Design the upright in the middle of a cabinet's double-door opening. Both doors close against its front, and the lock's cam hooks behind it.

Datum: top of the lower rail, middle of the opening.
- The upper rail's underside is 390 mm up. Both rails are welded steel tube.
- The cam turns in a plane 26 mm behind the doors' rear edges, 260 mm up. Take a tug of 200 N on the locked door.
- A magnetic catch, 42 mm high, goes on the left side, 325 mm up. It has two M3 screws, 15 mm above and below its middle.

The cabinet stands in a workshop and is coated as one weldment. We need 60 a year.

The post is a stop, a keeper for the cam and a seat for the catch. Square tube does all three with a saw cut and two holes. It is S235, like the rails, so it welds to them and is coated with them.

The section is 25 x 25 x 2 mm. At 25 mm deep it leaves the cam 1 mm, so a locked door hardly rattles. A 200 N tug, 260 mm up a 390 mm span, gives 200 x 260 x 130 / 390 = 17 N m. With a section modulus of about 1300 mm³ that is 13 MPa, so the wall is not set by strength.

The length is 390 mm, cut square to fit between the rails. A 2 mm wall would hold only four turns of an M3 thread. The left face therefore has two 5.1 mm holes for M3 rivet nuts, at 310 and 340 mm.

The part in CadQuery (millimetres):

```python
"""Door post."""

import cadquery as cq

SIDES = (-1, 1)
RIVET_NUT = {3: 5.1, 4: 6.1, 5: 7.1, 8: 11.1}
SHEET = 2
UNDERSIDE, FRAME_TOP = 65, 615
RAIL = 80
OPENING_Z, OPENING_H = UNDERSIDE + RAIL, FRAME_TOP - UNDERSIDE - 2 * RAIL
DOOR_POST = 25
CATCH_Z = 470


def tube(w, h, wall, length):
    return (
        cq.Workplane("XY")
        .box(w, h, length, centered=(True, True, False))
        .edges("|Z")
        .fillet(wall)
        .faces(">Z")
        .workplane(origin=(0, 0, length))
        .rect(w - 2 * wall, h - 2 * wall)
        .cutThruAll()
    )


CATCH_SCREWS = [(0, s * 15) for s in SIDES]

post = tube(DOOR_POST, DOOR_POST, SHEET, OPENING_H)
catch_holes = (
    cq.Workplane("YZ", origin=(-DOOR_POST / 2, 0, CATCH_Z - OPENING_Z))
    .pushPoints(CATCH_SCREWS)
    .circle(RIVET_NUT[3] / 2)
    .extrude(SHEET)
)

result = post.cut(catch_holes)
```
